This is the outer body of a robot joint, needed 450 times a year. Along the joint's axis z, a drive of Ø85 slides in from the top and seats at z = 13 mm; its Ø66 pilot reaches 3 mm lower. Eight M4 screws on Ø75, 15° to either side of the x and y axes, hold it from below, and a Ø3 pin on the same circle, towards x, clocks it. The turning link below must stay clear, so nothing may reach under z = 5, where a rubber ring of Ø87.3 to Ø94.5 seals against the body. Sideways along x, with its axis at z = 57, the body takes a neighbour's Ø78 plug, which ends at x = 56.5; ten radial M3 screws, evenly spread, and a Ø3 pin, at the top and midway between two of them, lie at x = 61. A PTFE ring of Ø87.1 to Ø94.5 goes round this end against a shoulder at x = 57, and the neighbour's body begins at x = 66. Two leads, Ø3.6 and Ø2.6, run from the drive's top down through a notch in its side, towards x, and out through the branch. On top, a rubber ring of Ø86 to Ø94 sits on a plane through z = 109, tilted 8° and high towards x. Peak torque is 157 N m. Water is wiped over it.

The body is a barrel with a side branch, hollow throughout, so I cast it in A356 round a single core and mill it from its three mouths; only the ten radial holes are drilled from round the branch. Outside it is Ø96 with a 4 mm wall, which leaves the drive 1.5 mm all round, and 0.5 mm at its seat, which is milled to Ø86.

A 4 mm lip at the bottom carries the drive. Eight M4 screws at about 4 kN each, which the casting bears under their heads, hold 8 × 4000 × 0.15 × 0.0375 = 180 N m by friction, above the 157 N m peak. The lip's Ø66 bore centres the drive, and a 3.1 mm hole takes its pin.

The branch is Ø95 and blends into the barrel with a 7 mm radius. It ends in an Ø87 spigot round the Ø78 socket, with countersunk holes so that the screw heads lie under the surface, and a slot for the pin. The top is cut at 8° as a flat rim for the rubber.

The model, in build123d:

```python
"""Large housing."""

from types import SimpleNamespace as Sizes
from build123d import *

CLEAR = {3: 3.4, 4: 4.5, 5: 5.5, 6: 6.6, 8: 9}
SUNK_HEAD = {3: 6.72, 5: 11.2, 6: 13.44}
BREAK = 0.3  # chamfer on turned edges
LINK_SHOULDER = -4
SOCKET_FLOOR = -4.5
SPIGOT_END = 4.5
FRONT = 5  # where a housing begins; this and the three heights above are counted from a coupling's ring of screws
SLOT_W, SLOT_FLOOR = 3.1, -2
SINK = 0.2  # the screws' heads lie this far under the spigot's crown
SLANT = 8  # of the lids
WALL = 4  # castings
CAST_FILLET = 2.5
STOCK = 2  # machining allowance on castings
PILOT, FLANGE_PILOT = 3, 1.5  # height of the pilots that centre a gear set, and of the rear flange's
BEARING_W = 4
CAP_NIP = 0.15
WASHER_H = 1.5
RING_EDGE, RING_PLAY = 1.5, 0.1  # a retaining ring on the shaft's nose shuts in wave generator and front bearing
BOLTS, BOLT_TURN = 12, 15  # through each drive; every third one holds the cartridge together
BRAKE_HUB = 4
BRAKE_FLOAT = 0.4
POST_H = 3
MOTOR_RING_GAP = 2.2
OUTPUT_RING_GAP = 1.3
SHIM = 0.6  # inside the drive
BOARD_T = 1.6
SPREADER_TURN = 265
SPREADER_ARC = 44


def stations(s):
    """Adds the heights along a joint's axis that follow from its sizes."""
    s.room = s.od - 2 * WALL
    s.throat = s.socket - 6
    s.ring1 = s.cup0 - PILOT
    s.spline0 = s.cup0 + s.cup_depth
    s.spline1 = s.spline0 + s.spline_w
    s.groove0 = s.spline0 + RING_EDGE
    s.groove1 = s.groove0 + s.ring_t + RING_PLAY
    s.seat0 = s.spline1 + PILOT
    s.web0 = s.seat0 + CAP_NIP
    s.seat1 = s.seat0 + BEARING_W
    s.web1 = s.seat1 + 1
    s.stack0 = s.seat1 + 0.5 + s.winding
    s.stack1 = s.stack0 + s.stack
    s.flange0 = s.stack1 + s.winding + 1
    s.case1 = s.flange0 + FLANGE_PILOT
    s.brake0 = s.case1 + 2.5
    s.washer1 = s.brake0 - 0.5
    s.rear1 = s.washer1 - WASHER_H
    s.rear0 = s.rear1 - BEARING_W
    s.brake1 = s.brake0 + s.brake_h
    s.board0 = s.brake1 + POST_H
    s.board1 = s.board0 + BOARD_T
    s.tube1 = s.board0 - MOTOR_RING_GAP
    s.tube_end = s.tube1 - SHIM
    s.cap1 = s.board0 - OUTPUT_RING_GAP
    s.hub0 = s.brake0 + BRAKE_HUB + BRAKE_FLOAT
    s.shaft1 = s.tube1 - 3
    s.lid_r = s.od / 2 - s.lid_h - 1
    s.shaft_end = s.journal - 1
    s.ring_seat = s.shaft_end - 1.6
    s.brake_pilot = s.bearing + 3
    s.cap_circle = s.bearing + 9
    s.stator_seat = s.stator + 0.05
    return s


LARGE = stations(Sizes(
    od=96, branch_d=95, branch_z=57, branch_x=61, rim=109, lid_h=9, blend=7,
    branch_room=82, spigot=87, socket=78, radial=10, lip0=9, lip1=13, lip_bore=66, drive_d=85,
    bolt=4, bolt_circle=75, mount_screw=55, cartridge_screw=45, cartridge_head=19, cup0=26, rollers=60, roller=4, pilot=68, pilot_band=0.02,
    out_circle=48, out_n=8, out_bolt=5, out_screw=14, out_pin=(5, 12), cup_pin=(4, 10), recess=58, tube_seat=20, seat_band=0.013, tube=18, tube_bore=15, bush_l=8, seal_d=30, seal_w=4,
    ratio=120, pitch_d=63.5, cup_depth=22, spline_w=10, cup_boss=40, cup_boss_h=5, cup_circle=30, cup_n=8, cup_bolt=5, cup_screw=12,
    journal=25, bearing=32, stator=70, stack=10, winding=5, rim_w=2, gap_d=51, rotor_bore=40, groove_d=22.9, ring_t=1.2, ring_w=2.4, waves=4,
    flange_circle=77, spreader_screws=(SPREADER_TURN - SPREADER_ARC / 4, SPREADER_TURN + SPREADER_ARC / 4), brake_d=64, brake_h=10, way=41,
    motor_plug=(15, -29.5), motor_turn=-45, motor_pitch=3.5, motor_mouth=14, motor_reach=24))
UP = (Align.CENTER, Align.CENTER, Align.MIN)


def half_section(points, rounded=()):
    """The sketch of a round piece, from its corners (radius, height); those in rounded get a casting's fillet."""
    with BuildSketch(Plane.XZ) as sketch:
        Polygon(*points, align=None)
        for corner in rounded:
            fillet(sketch.vertices().sort_by_distance(corner)[0], CAST_FILLET)
    return sketch.sketch


def around(diameter, angles, z=0):
    """Places on a bolt circle."""
    return [Rot(0, 0, a) * Pos(diameter / 2, 0, z) for a in angles]


def evenly(count, first=0):
    return [first + 360 * k / count for k in range(count)]


def radial(radius, angles, z=0):
    """Places on a cylinder, each with its z pointing outward."""
    return [Rot(0, 0, a) * Pos(radius, 0, z) * Rot(0, 90, 0) for a in angles]


def turned(corners, rounded=()):
    with BuildPart() as piece:
        revolve(half_section(corners, rounded), Axis.Z)
    return piece.part


def port(s):
    """The coupling at the end of a housing's branch."""
    return Pos(s.branch_x, 0, s.branch_z) * Rot(0, 90, 0) * Rot(0, 0, 180)


def lid_plane(s):
    return Pos(0, 0, s.rim) * Rot(0, -SLANT, 0)


def coupling_angles(s):
    return evenly(s.radial, 180 / s.radial)


def socket_corners(s):
    """A link's end, from its shoulder over the spigot to the socket's floor."""
    return [(s.spigot / 2, LINK_SHOULDER), (s.spigot / 2, SPIGOT_END - BREAK), (s.spigot / 2 - BREAK, SPIGOT_END),
            (s.socket / 2 + 0.5, SPIGOT_END), (s.socket / 2, SPIGOT_END - 0.5), (s.socket / 2, SOCKET_FLOOR)]


def socket_cut(s):
    """What is cut from a link's end to leave its spigot and socket."""
    far = s.od / 2 + 3
    return turned([(far, LINK_SHOULDER), *socket_corners(s), (0, SOCKET_FLOOR), (0, 9), (far, 9)])


def socket_holes(s):
    """The countersunk holes and the clocking slot of a socket."""
    with BuildPart() as holes:
        with Locations(*radial(s.spigot / 2 - SINK, coupling_angles(s))):
            add(turned([(0, SINK + 1), (SUNK_HEAD[3] / 2 + SINK + 1, SINK + 1), (CLEAR[3] / 2, (CLEAR[3] - SUNK_HEAD[3]) / 2), (CLEAR[3] / 2, -5.5), (0, -5.5)]))
        with Locations(((s.spigot + s.socket) / 4, 0, SLOT_FLOOR)):
            Box(6, SLOT_W, 8, align=UP)
    return holes.part


def bolt_angles(cartridge=None):
    """All bolts through a drive, those that hold the cartridge together, or those that mount it."""
    return [a for k, a in enumerate(evenly(BOLTS, BOLT_TURN)) if cartridge in (None, k % 3 == 1)]


DRIVE_PIN_HOLE = 3.1


def drive_pin_at(s):
    return Pos(s.bolt_circle / 2, 0, s.lip1)


def housing_skin(s):
    """Barrel and branch with their blend, longer than the finished housing."""
    with BuildPart() as skin:
        with Locations((0, 0, -20)):
            Cylinder(s.od / 2, s.rim + 50, align=UP)
        with BuildSketch(Plane(origin=(0, 0, s.branch_z), x_dir=(0, 0, 1), z_dir=(1, 0, 0))):
            Circle(s.branch_d / 2)
        extrude(amount=s.branch_x + 8)
        fillet([e for e in skin.edges() if e.geom_type not in (GeomType.CIRCLE, GeomType.LINE)], s.blend)
    return skin.part


def housing_room(s, lip_bore, beyond):
    """The cored inside of a housing; it runs on past each of the three mouths."""
    ledge, neck = s.lip1 + 1.5, SOCKET_FLOOR - 3
    with BuildPart() as room:
        revolve(half_section([(0, -beyond), (lip_bore / 2, -beyond), (lip_bore / 2, ledge), (s.room / 2, ledge),
                              (s.room / 2, s.rim + beyond), (0, s.rim + beyond)], [(s.room / 2, ledge)]), Axis.Z)
        with Locations(port(s)):
            add(turned([(0, -s.branch_x), (s.branch_room / 2, -s.branch_x), (s.branch_room / 2, neck - 3), (s.throat / 2, neck),
                        (s.throat / 2, beyond), (0, beyond)], [(s.branch_room / 2, neck - 3)]))
    return room.part


s = LARGE

seat = s.drive_d / 2 + 0.5
with BuildPart() as part:
    add(housing_skin(s))
    split(bisect_by=Plane.XY.offset(FRONT), keep=Keep.TOP)
    split(bisect_by=Plane(lid_plane(s)), keep=Keep.BOTTOM)
    add(housing_room(s, s.lip_bore - 2 * STOCK, 20), mode=Mode.SUBTRACT)
    # the lip that the drive is screwed to
    revolve(half_section([(0, 0), (s.room / 2, 0), (s.room / 2, s.lip0), (s.lip_bore / 2, s.lip0), (s.lip_bore / 2, s.lip1),
                          (seat, s.lip1), (seat, s.lip1 + 4), (0, s.lip1 + 4)]), Axis.Z, mode=Mode.SUBTRACT)
    with Locations(*around(s.bolt_circle, bolt_angles(False), s.lip0)):
        Hole(CLEAR[s.bolt] / 2, 5)
    with Locations(drive_pin_at(s)):
        Hole(DRIVE_PIN_HOLE / 2, s.lip1 - s.lip0)
    with Locations(port(s)):
        add(socket_cut(s), mode=Mode.SUBTRACT)
        add(socket_holes(s), mode=Mode.SUBTRACT)

result = part.part
```
